In a robot's wrist, a reducer's output is screwed to an aluminium prong, and a gear shaft of 23 mm enters the reducer through the joint. We need the piece that centres the joint and carries the shaft's bearing. Count z outward from the output's face.

- Output: a recess of 44 mm, 3 mm deep.
- Prong: a 76 mm bore, with its outer face at z = 12.
- Screws: eleven M8 at 24 kN, on 94 mm, at steps of 360/14 from 0°, without those at 154°, 180° and 206°. A dowel at −13° must be shut in.
- Bearing: 25 × 47 × 12 mm, at z = 4 to 16, outer ring free to float.
- A gear runs above z = 17.

The aluminium bears 85 MPa. Grease must not escape between your piece and the output. Torque peaks at 1,029 N m. 400 a year.

All the fits share one axis, so this is a turned piece, in C45. A 43.96 mm nose enters the output's recess and a 75.96 mm body fills the prong's bore, which centres one on the other.

The screws clamp through a flange of 110 mm, 4 mm thick, that ends at z = 16, just under the gear. It covers the dowel. The arc without screws carries little, so each screw presses on its own fourteenth of the flange, about 279 mm² without the hole. At 24 kN that is 86 MPa, 1 MPa more than the aluminium bears, so the screws must be tightened to 22 kN instead, which gives 79 MPa. Friction of 0.15 at 47 mm radius then holds 1,700 N m. The body stops 0.2 mm short of the output, so the flange really clamps the prong.

A groove in that end takes an O-ring against the output's face. The bearing's seat is 47 mm across and 12.5 mm deep, which leaves the ring 0.5 mm to float. The shaft passes a 28 mm hole.

The model, in CadQuery:

```python
"""J5 bush."""

import math
import cadquery as cq

CLEAR = {3: 3.4, 4: 4.5, 5: 5.5, 6: 6.6, 8: 9, 10: 11, 12: 13.5, 16: 17.5, 20: 22}


def polar(radius, angle):
    return radius * math.cos(math.radians(angle)), radius * math.sin(math.radians(angle))


def ring(d, count, first):
    return [polar(d / 2, first + 360 * k / count) for k in range(count)]


def apart(module, teeth_a, teeth_b):
    return module * (teeth_a + teeth_b) / 2


def tip(module, teeth):
    return module * (teeth + 2) / 2


PLAY = 0.04
J5_REDUCER_SHAFT = 32
O_RING = 2
O_RING_GROOVE = 1.5
FACE_GROOVE = 3
J5_FACE_RING = 60
FORK_GAP = 92
FORK_FLOOR = 105
GEAR_MODULE = 2
WRIST_WHEEL_TEETH, IDLER_TEETH = 30, 45
IDLER_AT = polar(apart(GEAR_MODULE, WRIST_WHEEL_TEETH, IDLER_TEETH), 184)
TRUNNION_BORE = 76
J5_FACE = FORK_GAP + 1  # the reducer's seat is back-faced in the set-up that bores its prong
J5_BOLTS = [at for at in ring(94, 14, 0) if math.dist(at, IDLER_AT) > tip(GEAR_MODULE, IDLER_TEETH) + 8]  # none under the first idler
J5_BEARING = (25, 47, 12)
J5_BUSH_FLANGE = (110, 4)
J5_BUSH_FLOOR = 3.5
J5_BUSH_R, J5_BUSH_NOSE = (TRUNNION_BORE - PLAY) / 2, J5_REDUCER_SHAFT / 2 + 6 - PLAY / 2
J5_BUSH_SEAT = FORK_FLOOR - J5_FACE
J5_BUSH_END = J5_BUSH_SEAT + J5_BUSH_FLANGE[1]
NOSE_END, SPIGOT_END = -2.8, 0.2  # it ends clear of the reducer, so its flange clamps the prong
THROUGH_BORE = 28
EASE = 0.5

flange = (
    cq.Workplane("XY", origin=(0, 0, J5_BUSH_SEAT))
    .circle(J5_BUSH_FLANGE[0] / 2)
    .extrude(J5_BUSH_FLANGE[1])
    .edges("%CIRCLE")
    .chamfer(EASE)
)
spigot = (
    cq.Workplane("XY", origin=(0, 0, SPIGOT_END))
    .circle(J5_BUSH_R)
    .extrude(J5_BUSH_SEAT - SPIGOT_END)
    .faces("<Z")
    .edges()
    .chamfer(EASE)
)
nose = (
    cq.Workplane("XY", origin=(0, 0, NOSE_END))
    .circle(J5_BUSH_NOSE)
    .extrude(SPIGOT_END - NOSE_END)
    .faces("<Z")
    .edges()
    .chamfer(EASE)
)

# the bearing's seat and the bore below it
bush = (
    flange.union(spigot)
    .union(nose)
    .faces(">Z")
    .workplane(origin=(0, 0, J5_BUSH_END))
    .cboreHole(THROUGH_BORE, J5_BEARING[1], J5_BUSH_END - J5_BUSH_FLOOR)
)
bush = bush.faces(">Z").edges(cq.selectors.RadiusNthSelector(0)).chamfer(EASE)
bush = bush.edges("%CIRCLE").edges(cq.selectors.RadiusNthSelector(0)).chamfer(EASE)

bush = (
    bush.faces(">Z")
    .workplane(origin=(0, 0, J5_BUSH_END))
    .pushPoints(J5_BOLTS)
    .hole(CLEAR[8])
)

# the reducer's face, from which the O-ring's groove takes its depth, is at z = 0
middle = (J5_FACE_RING + O_RING) / 2
groove = (
    cq.Workplane("XY")
    .circle(middle + FACE_GROOVE / 2)
    .circle(middle - FACE_GROOVE / 2)
    .extrude(O_RING_GROOVE)
)

result = bush.cut(groove)
```
